This is the inboard half of a greased gearbox housing, 6,000 a year. Datum: the output shaft's axis at the joint plane; the motor lies to the rear.

- Shaft: 5.4 mm, passes through; its collar ends 7.8 mm from the joint. Up to 15 N on this bearing.
- Gear pin: 2 mm, 11.25 rear, ends 9.2 from the joint.
- Gears sweep 9.4 mm round the shaft, 7.5 round the pin.
- Motor: 20 mm round, flats 15 apart, axis in the joint plane, front face (6 mm boss) 25 rear. A stretched strap (0.9 thick, eye 5.6 x 5) hooks on about 30 rear.
- Other half: pegs 1.6 mm, 1.5 long, at 8.4 ahead (±8.3) and 7 rear (±9.2); two 2 mm screws from this side, 22 rear (±4.8), heads 3.8 x 1.66.
- M3 bolts: 20 rear (±8.75).
- A flat plate bears on the outside, 9.35 from the joint, 14 to 26 rear. A deck touches the top, 11.2 above the shaft.

Bearings, sockets, screw seats and motor cradle all open along one direction, so this is a moulding in ABS with 1.3 mm side walls, a 1.4 mm floor and 0.6° of draft.

The shaft runs straight in a 5.6 mm bore. After its lead-in about 1.1 mm of length bears, so 15 N gives 15 / (5.4 × 1.1) = 2.5 MPa. The inner face of the floor, 7.95 mm from the joint, stops the collar with 0.15 mm of play.

The pin needs the whole thickness of the floor, so its seat runs right through and a small nub outside closes it. The mounting plate covers the two case screws; their heads therefore sink into 1.75 mm deep seats. Peg sockets are 1.75 mm wide and have lead-ins, so the halves find each other with the gears in place.

The half cradle has 0.1 mm of play round the motor. The strap's lug has a barb, and a window beside it lets the mould reach the barb's underside without a slide.

CAD program (build123d, mm):

```python
"""Gear cover. The origin is the output shaft's axis at the joint plane; +x points to the rear, +z inboard, and y is upright."""

import math
from functools import cache
from build123d import *

SIDES = (1, -1)  # the two sides of y = 0
BOTTOM = (Align.CENTER, Align.CENTER, Align.MIN)
FINE_DRAFT = 0.6
LEAD_IN = 0.3  # chamfer at the mouth of a bore
CASE_SCREW = 2.0
PAN_CASE = (3.8, 1.66)
CASE_H, CASE_W, CASE_NOSE, CASE_END, CASE_CORNER = 22.4, 18.7, -11.3, 25.0, 4.5
CASE_WALL, CASE_FLOOR, PARTITION = 1.3, 1.4, 1.5
FLOOR_Z = CASE_W / 2 - CASE_FLOOR
CRADLE_END, CRADLE_Z, CRADLE_PLAY = 36.3, 8.6, 0.1
TAB_X, TAB_W, TAB_T, TAB_HOLE = -16.0, 5.2, 1.3, 2.8
MOUNT_X, MOUNT_PITCH, MOUNT_HOLE, MOUNT_BOSS = 20.0, 17.5, 3.15, 5.2
CASE_SCREW_AT, SCREW_BOSS, SCREW_PAD, SCREW_SEAT_Z = (22.0, 4.8), 4.3, 5.9, 7.6
PEGS, PEG_D, PEG_H, PEG_BOSS, PEG_PLAY = [(-8.4, 8.3), (7.0, 9.2)], 1.6, 1.5, 3.7, 0.15
LUG_X, LUG_T, LUG_W, BARB, BARB_T = 30.0, 1.6, 5.0, 0.8, 0.9
LUG_WINDOW = (2.0, 6.0)
STRAP_T = 0.9
BARB_Z = CRADLE_Z + STRAP_T + 0.25
MOTOR_D = 20.0
MOTOR_FLATS = 15.0
MOTOR_LONG = 25.0
MOTOR_BOSS = (6.0, 1.6)
SHAFT_D = 5.4
PIN_D, PIN_LONG, PIN_Z, PIN_BOSS, NUB_H = 2.0, 16.0, -6.8, 4.2, 1.2
RUN = 0.2
PIN_SEAT = 0.08
END_PLAY = 0.15
FINE = 0.5
CROWN_PINION, SECOND_WHEEL = (9, 0.45, 0.9, 1.45, FINE), (36, -0.45, 1.25, 1.2, FINE)
CENTRES = FINE * (CROWN_PINION[0] + SECOND_WHEEL[0]) / 2


def slope(angle):
    return math.tan(math.radians(angle))


def section(*points):
    """A half section in (radius, z), to be revolved about z."""
    with BuildSketch(Plane.XZ) as half:
        with BuildLine():
            Polyline(*points, close=True)
        make_face()
    return half.sketch


def lead_in(d, z, way):
    """The chamfer at the mouth of a bore of diameter d that runs from z up (1) or down (-1)."""
    with BuildPart() as cone:
        revolve(section((0, z), (d / 2 + LEAD_IN, z), (d / 2 - LEAD_IN, z + 2 * way * LEAD_IN), (0, z + 2 * way * LEAD_IN)), Axis.Z)
    return cone.part


def motor_section(grow=0.0, flats=MOTOR_FLATS):
    """The flat-sided outline of the motor, across its axis."""
    with BuildSketch() as can:
        Circle(MOTOR_D / 2 + grow)
        Rectangle(2 * MOTOR_D, flats + 2 * grow, mode=Mode.INTERSECT)
    return can.sketch


def case_outline(inset=0.0, end=CASE_END):
    with BuildSketch() as outline:
        with Locations((CASE_NOSE + inset, 0)):
            Rectangle(end - CASE_NOSE - inset, CASE_H - 2 * inset, align=(Align.MIN, Align.CENTER))
        fillet(outline.vertices().group_by(Axis.X)[0], CASE_CORNER - inset)
    return outline.sketch


def both_sides(*places):
    return [(x, s * y) for x, y in places for s in SIDES]


def core_pin(d, long=CASE_W / 2):
    """A cored hole up from z = 0 that has narrowed to d at its far end."""
    return Solid.make_cone(d / 2 + long * slope(FINE_DRAFT), d / 2, long)


@cache
def gear_shell():
    """What the two halves share: open at z = 0, with the motor's cradle, the strap's lug and the nose tab."""
    side = CASE_W / 2
    with BuildPart() as room:
        extrude(case_outline(CASE_WALL, CASE_END - PARTITION), FLOOR_Z, taper=FINE_DRAFT)
        for places, d in ((both_sides((MOUNT_X, MOUNT_PITCH / 2)), MOUNT_BOSS), (both_sides(CASE_SCREW_AT), SCREW_BOSS), (both_sides(*PEGS), PEG_BOSS)):
            with Locations(*places):
                Cone(d / 2, d / 2 + FLOOR_Z * slope(FINE_DRAFT), FLOOR_Z, align=BOTTOM, mode=Mode.SUBTRACT)
    with BuildPart() as cradle:
        extrude(Plane.YZ.offset(CASE_END - 1) * motor_section(CRADLE_Z - MOTOR_FLATS / 2), MOTOR_LONG)
        with BuildSketch():
            Rectangle(2 * CRADLE_END, 2 * CASE_H)
        extrude(amount=side, taper=FINE_DRAFT, mode=Mode.INTERSECT)
    with BuildPart() as seat:
        extrude(Plane.YZ.offset(CASE_END - 1) * motor_section(CRADLE_PLAY), MOTOR_LONG)
        with BuildSketch():
            with Locations((CASE_END, 0)):
                Rectangle(MOTOR_LONG, 2 * CASE_H, align=(Align.MIN, Align.CENTER))
        extrude(amount=side, taper=FINE_DRAFT, mode=Mode.INTERSECT)
    with BuildPart() as shell:
        extrude(case_outline(), side, taper=FINE_DRAFT)
        fillet([e for e in shell.edges().group_by(Axis.Z)[-1] if e.center().X < CASE_END - 1], 0.8)
        add(cradle.part)
        with BuildSketch() as tab:
            with Locations((TAB_X, 0)):
                Rectangle(CASE_NOSE - TAB_X + 1, TAB_W, align=(Align.MIN, Align.CENTER))
            fillet(tab.vertices().group_by(Axis.X)[0], 1.0)
            with Locations(((TAB_X + CASE_NOSE) / 2, 0)):
                Circle(TAB_HOLE / 2, mode=Mode.SUBTRACT)
        extrude(amount=TAB_T)
        with Locations((LUG_X, 0, 0)):
            Box(*LUG_WINDOW, 2 * side, align=(Align.MAX, Align.CENTER, Align.MIN), mode=Mode.SUBTRACT)
        extrude(section((LUG_X, CRADLE_Z - 0.5), (LUG_X + LUG_T + 0.9, CRADLE_Z - 0.5), (LUG_X + LUG_T - 0.7, BARB_Z + BARB_T), (LUG_X - BARB, BARB_Z + BARB_T),
                        (LUG_X - BARB, BARB_Z), (LUG_X, BARB_Z)), LUG_W / 2, both=True)
        add([room.part, seat.part], mode=Mode.SUBTRACT)
        with Locations(Plane.YZ.offset(CASE_END)):
            Cylinder(MOTOR_BOSS[0] / 2 + 0.03, 2 * (CASE_END - MOUNT_X), mode=Mode.SUBTRACT)
        with Locations(*both_sides((MOUNT_X, MOUNT_PITCH / 2))):
            add(core_pin(MOUNT_HOLE), mode=Mode.SUBTRACT)
    return shell.part


@cache
def make_gear_cover():
    """The inner half, with the sockets for the pegs and the seats of the two screws."""
    with BuildPart() as cover:
        add(gear_shell())
        with Locations(*[(x, y, SCREW_SEAT_Z - 1.2) for x, y in both_sides(CASE_SCREW_AT)]):
            Cone(SCREW_PAD / 2 - 0.3, SCREW_PAD / 2, FLOOR_Z - SCREW_SEAT_Z + 1.6, align=BOTTOM)
        with Locations(*both_sides((MOUNT_X, MOUNT_PITCH / 2))):
            add(core_pin(MOUNT_HOLE), mode=Mode.SUBTRACT)
        add([core_pin(SHAFT_D + RUN), lead_in(SHAFT_D + RUN, FLOOR_Z, 1)], mode=Mode.SUBTRACT)
        with Locations((CENTRES, 0, CASE_W / 2)):  # the nub that closes the gear pin's seat
            Cone(PIN_BOSS / 2, PIN_BOSS / 2 - 0.2, NUB_H, align=BOTTOM)
        with Locations((CENTRES, 0)):
            Cylinder((PIN_D + PIN_SEAT) / 2, PIN_Z + PIN_LONG + END_PLAY, align=BOTTOM, mode=Mode.SUBTRACT)
            add(lead_in(PIN_D + PIN_SEAT, FLOOR_Z, 1), mode=Mode.SUBTRACT)
        with Locations(*both_sides(*PEGS)):
            Cylinder((PEG_D + PEG_PLAY) / 2, PEG_H + 1, align=BOTTOM, mode=Mode.SUBTRACT)
            add(lead_in(PEG_D + PEG_PLAY, 0, 1), mode=Mode.SUBTRACT)
        with Locations(*both_sides(CASE_SCREW_AT)):
            add(core_pin(CASE_SCREW + 0.15), mode=Mode.SUBTRACT)
            with Locations((0, 0, SCREW_SEAT_Z)):
                Cylinder(PAN_CASE[0] / 2 + 0.1, CASE_W / 2, align=BOTTOM, mode=Mode.SUBTRACT)
    return cover.part


result = make_gear_cover()
```
